In a small high-voltage transformer, this former carries the low-voltage coil on the ferrite core's middle post. Datum: the former's lower end, on the post's axis.

1. The post is 12.5 mm in diameter, and the core's window is 29.2 mm high.
2. A second former, with an 18.5 mm bore, slides over this one when it is wound.
3. The coil is one layer of 10 turns, with two 0.8 mm enamelled wires side by side. It sees about 110 V.
4. Each end of the coil leaves in a 1.7 mm sleeved lead, one at the top and one at the bottom, both on the same side.
5. Everything is later cast in resin. The material must be flame-rated V0.
6. We need 300 a year and will not pay for a mould.

With no mould, I turn the former from V0 polycarbonate rod and mill two notches.

The bore is 13 mm, an easy fit over the 12.5 mm post. A 1.5 mm wall brings the winding floor to 16 mm. The second former's 18.5 mm bore then limits the cheeks: at 18.3 mm they still slide in, and they stand 1.15 mm above the floor, higher than one layer of wire.

Twenty wires side by side take about 17.5 mm. The room between the 1.5 mm cheeks is 24.5 mm, so the layer goes on without crowding. At 27.5 mm overall, the former has 1.7 mm to spare in the core's window.

A sleeved lead can't pass between cheek and outer former. Each end therefore has a notch 2.5 mm wide and 2.75 mm deep, cut through cheek and wall on the same side, and the lead leaves through it.

The part in CadQuery (millimetres):

```python
"""Primary former."""

import cadquery as cq

FORMER_L, CHEEK, LEAD_SLOT = 27.5, 1.5, 2.5
INNER_BORE = 13
INNER_D = 16
INNER_CHEEK_D = 18.3

groove = (
    cq.Workplane("XY", origin=(0, 0, CHEEK))
    .circle(INNER_CHEEK_D)
    .circle(INNER_D / 2)
    .extrude(FORMER_L - 2 * CHEEK)
)

# a notch through each end lets a sleeved lead out inside the secondary
notches = (
    cq.Workplane("XZ")
    .pushPoints([(0, 0), (0, FORMER_L)])
    .slot2D(2 * CHEEK + LEAD_SLOT, LEAD_SLOT, 90)
    .extrude(-INNER_CHEEK_D)
)

former = (
    cq.Workplane("XY")
    .circle(INNER_CHEEK_D / 2)
    .circle(INNER_BORE / 2)
    .extrude(FORMER_L)
    .cut(groove)
    .cut(notches)
)

result = former
```
